This is the middle section of a micro servo's case, 23 x 12.2 mm outside; it holds motor, angle sensor and gear pin in line, each axis within a 0.1 mm zone. Measured from the centre of its lower joint face, x towards the lead: the upper joint is at z 10.2; the motor (can 10 x 8 mm, flats across x, front boss 4 x 1) hangs at x -6.3 and the sensor (9 x 8.4 x 3.6, boss 3.5 x 1.2) at x 5.4, both with front faces at z 9; a 0.985 mm steel pin stands at x -0.6 from z 8.8, its top end held by the upper case, and loads its seat here sideways by up to 15 N; a gear runs on a face round it at z 10.3, with a wheel 9.8 across from z 10.45 up. Four 1 mm screws pass at x ±9.95, y ±4.55, the upper case is 21 x 10.2 inside with posts of 1.35 radius round the screws, the cover has tongues 15 long on both sides, 5.1 to 5.55 from the middle, 0.6 high, and a flat lead of 3.3 x 1.1 leaves at the lower joint. We need 200,000 a year.

One moulding has to set all three axes, so they share one deck, 1.2 mm thick. It is ABS, injection moulded and parted at the lower rim, with 0.5° of draft.

- **Seats.** The motor's boss gets a 4.05 mm hole and the sensor's 3.55, each 0.05 over size.
- **Pin.** Its hole is 0.975 mm, a 0.01 press, and 1.5 deep. The pin ends 0.2 below the deck, so a 2.8 mm boss hangs under it and leaves 1 mm of floor. The same boss stands 0.1 above the deck as the gear's running face.
- **Keys.** A partition 6 mm deep backs one flat of the motor. Four ribs hold the sensor's sides with 0.1 of play.
- **Joints.** Lips 0.6 high enter the upper case with 0.05 of play, and recesses take the cover's tongues.
- **Lead.** This half of the notch has a 0.2 mm ridge that bites the insulation.

The motor's pocket follows the can's rounded sides. Cut off at the can's own 10 mm, it would narrow with the draft to 9.84 at the deck, and the can would not go in. So it is 10.36 mm wide at the lower rim and 10.20 at the deck, which gives 0.1 of play a side there and leaves 0.92 of wall; the fit is to be checked on first shots.

CAD program (build123d, mm):

```python
"""Middle case. Its lower joint face, the brief's z 0, lies at z 5.8 here."""

from collections import namedtuple
from build123d import *

CASE_L, CASE_W, CASE_R = 23, 12.2, 0.9  # at the rims; the draft takes the width down to between 12 and 12.1
DRAFT = 0.5
WALL = 1
LOWER_SEAM = 5.8
UPPER_SEAM = 16
SEAM_EDGE = 0.08
OUTPUT_X = 5.4
SCREW_X, SCREW_Y = 9.95, 4.55
SCREW_SPOTS = [(sx * SCREW_X, sy * SCREW_Y) for sx in (-1, 1) for sy in (-1, 1)]
POST_SPOTS = SCREW_SPOTS[2:]  # beside the motor the screws run in open grooves
POST_R, ROOM_R, SCREW_CLEAR = 1.55, 0.4, 1.3  # corner posts, inside corners, and the screws' way at the lower seam
LIP_H, LIP_PLAY, LIP_DRAFT = 0.6, 0.05, 3  # lips that locate the case pieces
LEAD_IN, FLOOR_R = 0.2, 0.25  # chamfer at the mouths of seats, and the radius round floors and roofs
DECK_T, PARTITION_T, PARTITION_H = 1.2, 1.2, 6
CEILING = UPPER_SEAM - DECK_T
DECK_LIP_T, DECK_LIP_L, DECK_LIP_PITCH, DECK_LIP_END = 0.95, 4.2, 12, 5.6
MIDDLE_WALL, POCKET_PLAY = 1.2, 0.18  # the play round the motor at the rim; the draft leaves 0.1 of it at the deck
PIN_BOSS_D, PIN_BOSS_H, PIN_BOSS_DROP = 2.8, 0.1, 1.2
POT_RIB_T, POT_RIB_W, POT_RIB_H, POT_RIB_PITCH = 1, 1.2, 3, 3.6
SEAT_PLAY, SIDE_PLAY = 0.05, 0.1  # in the seats that centre motor and potentiometer, and beside their bodies
LEAD_PINCH = 0.15  # the notch is so much lower than the lead is thick
LEAD_BITE = 0.2
CASE_BITE_X = 11.2
TONGUE_L, TONGUE_T = 15, 0.45
Gear = namedtuple("Gear", "module teeth pressure_angle shift backlash topping")
FINE_MODULE, MODULE = 0.2, 0.3  # the finest hob is 0.3, so the motor's pinion is bought and the first wheel moulded
FAST_BACKLASH, OUTPUT_BACKLASH = 0.04, 0.02  # the three fast meshes take up the scatter of the moulded seats; the last one sets the output's play
FIRST_PINION, FIRST_WHEEL = Gear(FINE_MODULE, 9, 20, 0.5, 0, 0.02), Gear(FINE_MODULE, 48, 20, -0.5, FAST_BACKLASH, 0)
PINION, WHEEL = Gear(MODULE, 9, 25, 0.3, 0, 0.01), Gear(MODULE, 31, 25, -0.3, OUTPUT_BACKLASH, 0.03)  # the two slow meshes, with flatter flanks for their load
PIN_X = OUTPUT_X - MODULE * (PINION.teeth + WHEEL.teeth) / 2
MOTOR_X = PIN_X - FINE_MODULE * (FIRST_PINION.teeth + FIRST_WHEEL.teeth) / 2
RUN_PLAY = 0.015  # every journal of the train is f7 in an H7 bore, which keeps the output's backlash under 1.5 degrees
PIN_Z = 14.6
PIN_D = 1
PIN_PRESS = 0.01
PIN_SEAT = PIN_D - RUN_PLAY - PIN_PRESS
MOTOR_D = 10
MOTOR_FLATS = 8
MOTOR_BOSS_D = 4
POT_W = 8.4
POT_BUSH_D = 3.5
CORE_WIRE_D = 1.1
ON_BASE = (Align.CENTER, Align.CENTER, Align.MIN)
HANGING = (Align.CENTER, Align.CENTER, Align.MAX)


def level(z, x=0):
    return Plane(origin=(x, 0, z))


def edges_at(shape, z):
    """The edges that lie level at height z."""
    return shape.edges().filter_by(lambda e: abs(e.bounding_box().min.Z - z) + abs(e.bounding_box().max.Z - z) < 0.001)


def room_outline(posts, post_r=POST_R, wall=WALL):
    """The inside of a case piece at its rim, between its corner posts."""
    with BuildSketch() as outline:
        Rectangle(CASE_L - 2 * wall, CASE_W - 2 * wall)
        with Locations(*posts):
            Circle(post_r, mode=Mode.SUBTRACT)
        fillet(outline.vertices(), ROOM_R)
    return outline.sketch


def screw_ways():
    with BuildSketch() as outline:
        with Locations(*SCREW_SPOTS):
            Circle(SCREW_CLEAR / 2)
    return outline.sketch


def lead_notch():
    """The lead's way through the end wall, half in the cover and half in the middle case, which pinch it."""
    with BuildSketch(Plane.YZ.offset(CASE_L / 2).shift_origin((CASE_L / 2, 0, LOWER_SEAM))) as outline:
        RectangleRounded(3 * CORE_WIRE_D + 0.1, CORE_WIRE_D - LEAD_PINCH, ROOM_R)
    return outline.sketch


def lead_ridge(x, side):
    """A round ridge across the notch: side is 1 on its roof and -1 on its floor."""
    with BuildPart() as ridge:
        with Locations((x, 0, LOWER_SEAM + side * (CORE_WIRE_D - LEAD_PINCH) / 2)):
            Cylinder(LEAD_BITE, 3 * CORE_WIRE_D + ROOM_R, rotation=(90, 0, 0))
    return ridge.part


def drafted(outline, z, height, angle=DRAFT):
    """The outline drawn from level z through height, up or down, narrowing as it goes."""
    solids = []
    for face in outline.faces():
        with BuildPart() as prism:
            extrude(face, amount=height, dir=(0, 0, 1))
            draft(prism.faces().filter_by(Plane.XY, reverse=True), Plane.XY, angle if height > 0 else -angle)
        solids.append(prism.solid().moved(Location((0, 0, z))))
    return solids


def room(outline, z, height):
    """A drafted hollow from its rim at level z, rounded where it ends."""
    with BuildPart() as hollow:
        add(drafted(outline, z, height))
        fillet(edges_at(hollow, z + height), FLOOR_R)
    return hollow.part


def seat(d, depth):
    """A flat-bottomed hole down from z = 0, with a lead-in."""
    with BuildPart() as hole:
        Cylinder(d / 2, depth, align=HANGING)
        Cone(d / 2, d / 2 + LEAD_IN, 1.5 * LEAD_IN, align=HANGING)
    return hole.part


def case_outline(length=CASE_L, corner=CASE_R):
    with BuildSketch() as outline:
        RectangleRounded(length, CASE_W, corner)
    return outline.sketch


def can_outline(inset=0):
    with BuildSketch() as outline:
        Circle(MOTOR_D / 2 - inset)
        Rectangle(MOTOR_FLATS - 2 * inset, 2 * MOTOR_D, mode=Mode.INTERSECT)  # cuts the flats only, and leaves the rounded sides whole
    return outline.sketch


with BuildPart() as case:
    add(drafted(case_outline(), LOWER_SEAM, UPPER_SEAM - LOWER_SEAM))
    chamfer(edges_at(case, UPPER_SEAM), SEAM_EDGE)
    add(room(room_outline(POST_SPOTS, POST_R, MIDDLE_WALL), LOWER_SEAM, CEILING - LOWER_SEAM), mode=Mode.SUBTRACT)
    with BuildSketch(level(0, MOTOR_X)) as pocket:
        add(can_outline(-POCKET_PLAY))
        fillet(pocket.vertices(), 2 * ROOM_R)
    add(room(pocket.sketch, LOWER_SEAM, CEILING - LOWER_SEAM), mode=Mode.SUBTRACT)
    # partition beside the motor, ribs that key the potentiometer, and the boss under the gear pin
    with BuildSketch(level(0, MOTOR_X + MOTOR_FLATS / 2 + SIDE_PLAY + PARTITION_T / 2)) as partition:
        Rectangle(PARTITION_T, CASE_W - WALL)
    add(drafted(partition.sketch, CEILING, -PARTITION_H))
    with BuildSketch(level(0, OUTPUT_X)) as ribs:
        with GridLocations(POT_RIB_PITCH, POT_W + 2 * SIDE_PLAY + POT_RIB_W, 2, 2):
            Rectangle(POT_RIB_T, POT_RIB_W)
    add(drafted(ribs.sketch, CEILING, -POT_RIB_H))
    with Locations((PIN_X, 0, CEILING)):
        Cylinder(PIN_BOSS_D / 2, PIN_BOSS_DROP, align=HANGING)
    # on the deck: lips for the top case, and the boss that the bottom gear runs on
    with BuildSketch() as lips:
        with GridLocations(DECK_LIP_PITCH, CASE_W - 2 * (WALL + LIP_PLAY) - DECK_LIP_T, 2, 2):
            Rectangle(DECK_LIP_L, DECK_LIP_T)
        with GridLocations(CASE_L - 2 * (WALL + LIP_PLAY) - DECK_LIP_T, 0, 2, 1):
            Rectangle(DECK_LIP_T, DECK_LIP_END)
    add(drafted(lips.sketch, UPPER_SEAM, LIP_H, LIP_DRAFT))
    with Locations((PIN_X, 0, UPPER_SEAM)):
        Cylinder(PIN_BOSS_D / 2, PIN_BOSS_H, align=ON_BASE)
    with Locations((PIN_X, 0, UPPER_SEAM + PIN_BOSS_H)):
        add(seat(PIN_SEAT, UPPER_SEAM + PIN_BOSS_H - PIN_Z), mode=Mode.SUBTRACT)
    # seats that centre motor and potentiometer
    for x, d in ((MOTOR_X, MOTOR_BOSS_D), (OUTPUT_X, POT_BUSH_D)):
        with Locations(Location((x, 0, CEILING), (180, 0, 0))):
            add(seat(d + SEAT_PLAY, DECK_T), mode=Mode.SUBTRACT)
    # in the lower rim: recesses for the cover's tongues, and the lead's notch
    with BuildSketch() as recess:
        Rectangle(TONGUE_L + 2 * LIP_PLAY, CASE_W - 2 * (WALL - TONGUE_T - LIP_PLAY))
    add(drafted(recess.sketch, LOWER_SEAM, LIP_H + 2 * LIP_PLAY, LIP_DRAFT), mode=Mode.SUBTRACT)
    extrude(lead_notch(), amount=2 * WALL, both=True, mode=Mode.SUBTRACT)
    add(lead_ridge(CASE_BITE_X, 1))
    add(drafted(screw_ways(), LOWER_SEAM, UPPER_SEAM - LOWER_SEAM), mode=Mode.SUBTRACT)

result = case.part
```
